A belt guard of 1.5 mm sheet is held to a mower's flat end plate at three points. At each one an M8 stud, 20 mm long, stands on the plate with a weld collar 9 mm in diameter and 2.5 mm high at its foot, and the guard's wall runs past with its outer face 18 mm from the stud's axis. The part wanted links the wall's edge to the stud under a washer and lock nut (10.8 mm high together), keeps the gap beneath the guard below 8 mm, and withstands a 300 N pull away from the plate; 600 are needed each year.

The thin wall can't take a nut, so a thicker foot has to carry the clamping. I cut it from 6 mm S235 by laser and weld the guard's edge on top of it. The guard then stands 6 mm off the plate, inside the 8 mm limit. Foot, washer and nut use 16.8 of the stud's 20 mm.

The hole is 10.5 mm and not the usual 9, because the foot must drop over the 9 mm collar and lie flat.

From the stud the tab reaches 24 mm inward. That passes the wall's inner face by 4.5 mm, so there is room to weld on both sides. The outer end stops at 13 mm with 12 mm corners, which leaves nothing sharp outside the guard. A 300 N pull acts 10 mm from the washer's edge and bends the 26 mm wide tab at 19 MPa.

The model, in FreeCAD:

```python
"""Guard tab."""

import FreeCAD as App
import Part
from FreeCAD import Vector

STUD_HOLE = {8: 10.5, 10: 13}
GUARD_R = 95
GUARD_TAB_T = 6
GUARD_BOLTS = [(64, 113), (64, -113), (265, -113)]  # along the guard from the rotor, and across it


def make_guard_tab():
    reach = GUARD_BOLTS[0][1] - GUARD_R + 6
    tab = Part.makeBox(GUARD_TAB_T, reach + 13, 26, Vector(0, -reach, -13))
    corners = [e for e in tab.Edges if abs(e.CenterOfMass.y - 13) < 1e-4 and abs(abs(e.CenterOfMass.z) - 13) < 1e-4]
    tab = tab.makeFillet(12, corners)
    hole = Part.makeCylinder(STUD_HOLE[8] / 2, GUARD_TAB_T + 2, Vector(-1, 0, 0), Vector(1, 0, 0))
    return tab.cut(hole)


result = make_guard_tab()
Part.show(result)
```
